At each end of a drone battery's series chain, four parallel cells must be joined to the main lead. From the pack's centre (x across, y along) the cells' ends lie in one plane at (−22.7, −70.3), (0, −70.3), (22.7, −70.3) and (34.05, −50.7) mm. The 6.5 mm lead is soldered at (50.5, −48), beside a thin sensing wire. A plus end offers a 9 mm contact, flush with its insulating ring.

The next conductor in the plane is at another potential. It covers 5.5 mm to each side of three lines: y = −50.7 as far as x = 11.35, y = −31 as far as x = 45.4, and the slant between them from (11.35, −50.7) to (22.7, −31). A soft liner lies on top, so the part must be thin. It carries 150 A, or 180 A for 10 s, shared equally by the cells. The pack uses two, which makes 600 a year.

Current collects toward the lead, so the copper widens that way. It is cut by laser from 0.5 mm sheet, thin enough to be laser-welded to the cells and to lie under the liner.

Along the first three cells an 11 mm strip covers the 9 mm contacts. It carries 37.5 A and then 75 A, which is 14 A/mm² in 5.5 mm². At the fourth cell all 150 A come together, and one such strip would see 27 A/mm². A second strip therefore runs straight from the third cell to the lead and merges with the first. At the fourth cell the copper is then about 19 mm wide, at 16 A/mm². It narrows again to about 13 mm at the lead's edge, or 23 A/mm².

The widening lies on the side away from the next conductor, to which 6.6 mm remain. The outer corners are round, as the outline is made of round-ended strips. The part is flat and has no bends, so the same piece serves the plus and the minus end.

The model, in CadQuery:

```python
"""End link."""

from math import atan2, degrees, hypot, radians, sin
import cadquery as cq

LINK_T = 0.5
CELL_PITCH = 22.7
FRONT_CELLS = [
    ((k - (n - 1) / 2) * CELL_PITCH, -CELL_PITCH * (0.5 + (3 - row) * sin(radians(60))))
    for row, n in enumerate((3, 4, 5, 4))
    for k in range(n)
]
LINK_W, TERMINAL = 11, (50.5, -48)
run = [*[FRONT_CELLS[k] for k in (0, 2, 6)], TERMINAL, FRONT_CELLS[2]]  # the run of the strip

result = cq.Workplane("XY")
for (x0, y0), (x1, y1) in zip(run, run[1:]):
    leg = (
        cq.Workplane("XY")
        .center((x0 + x1) / 2, (y0 + y1) / 2)
        .slot2D(hypot(x1 - x0, y1 - y0) + LINK_W, LINK_W, degrees(atan2(y1 - y0, x1 - x0)))
        .extrude(LINK_T)
    )
    result = result.union(leg)
```
